A motor head is built on one flat backbone, which this brief covers. Measured from its lower end, two 15 mm thick cross plates stand on its front face, centred at 7.5 and 107.5 mm. Both are 100 mm wide; the lower one holds a spindle and the upper one a gearhead, and their common axis is 85 mm in front of that face. The two must line up again after every dismantling. On the rear face a 15 mm thick carrier plate stands on edge from 170 to 300 mm, its middle 7.5 mm left of the centreline. The gearhead's torque reaches 36 N m in each direction once a second. Ten a year.

Alignment is the main demand, so each cross plate gets two 8 mm dowels, 14 mm either side of the centreline, besides two M6 screws at 30 mm. All the holes are made on the mill in one set-up; their spacing then doesn't depend on re-clamping.

The piece is 6061 flat bar, 100 x 15 mm, sawn to 300 mm. It is as wide as the cross plates. With a screw 80 mm from the far edge, 36 N m pulls it with at most 450 N.

The carrier plate is the harder joint, because it is only 15 mm thick. Its screws have a 7.5 mm lever, so the torque pulls with 4.8 kN. Three M6 screws at 190, 235 and 280 mm share it, 1.6 kN each. They are countersunk in the front face.

The part in build123d (millimetres):

```python
"""Head base. The origin lies on the common axis of spindle and gearhead, 85 mm in front of the front face and 55 mm above the lower end;
x points to the rear, z up along the backbone, and -y is left as seen from behind."""

from build123d import *

X = Vector(1, 0, 0)
BOTH = (-1, 1)
CUT = Mode.SUBTRACT
CLEAR = {3: 3.4, 4: 4.5, 5: 5.5, 6: 6.6, 8: 9, 10: 11}
SINK = 2.24  # ISO 10642 head, in thread diameters
LEAD_IN = 0.5
TILT_T = 15
HEAD_W, HEAD_T, HEAD_BASE_X, HEAD_BASE_Z = 100, 15, 85, (-55, 245)
MOTOR_PLATE_Z = 45
HEAD_SCREW_Y = 30
TILT_SCREWS = (135, 180, 225)
PLATE_DOWEL, PLATE_DOWEL_Y = (8, 20), 14  # they hold gearhead and spindle in line
ON_BASE = (Align.CENTER, Align.CENTER, Align.MIN)


def about(size, middle=0):
    return middle - size / 2, middle + size / 2


def facing(point, way, x_dir=None):
    return Plane(origin=point, x_dir=x_dir, z_dir=way).location


def block(x, y, z, mode=Mode.ADD):
    with Locations((sum(x) / 2, sum(y) / 2, sum(z) / 2)):
        Box(abs(x[1] - x[0]), abs(y[1] - y[0]), abs(z[1] - z[0]), mode=mode)


def pins(d, way, points, length, mode=Mode.ADD):
    with Locations(*[facing(p, way) for p in points]):
        Cylinder(d / 2, length, align=ON_BASE, mode=mode)


def holes(d, way, points, depth, sink=0):
    """Holes from the points along way; sink is the diameter of a 90 degree countersink."""
    pins(d, way, points, depth, CUT)
    if sink:
        with Locations(*[facing(p, way) for p in points]):
            Cone(sink / 2, d / 2, (sink - d) / 2, align=ON_BASE, mode=CUT)


def sunk(size, way, points, depth):
    holes(CLEAR[size], way, points, depth, SINK * size)


def seat(d, way, points, depth):
    holes(d, way, points, depth, d + 2 * LEAD_IN)


def lifted(points, z):
    return [(x, y, z) for x, y in points]


def mirrored(x, y):
    return [(x, -y), (x, y)]


HEAD_UNDER = HEAD_BASE_X + HEAD_T
BEARING_PLATE_Z = HEAD_BASE_Z[0]
PLATE_DOWELS = [p for z in (BEARING_PLATE_Z, MOTOR_PLATE_Z) for p in lifted(mirrored(HEAD_BASE_X, PLATE_DOWEL_Y), z + HEAD_T / 2)]

with BuildPart() as base:
    block((HEAD_BASE_X, HEAD_UNDER), about(HEAD_W), HEAD_BASE_Z)
    sunk(6, X, [(HEAD_BASE_X, -TILT_T / 2, z) for z in TILT_SCREWS], HEAD_T)
    holes(CLEAR[6], X, [(HEAD_BASE_X, s * HEAD_SCREW_Y, z + HEAD_T / 2) for z in (BEARING_PLATE_Z, MOTOR_PLATE_Z) for s in BOTH], HEAD_T)
    seat(PLATE_DOWEL[0], X, PLATE_DOWELS, HEAD_T)

result = base.part
```
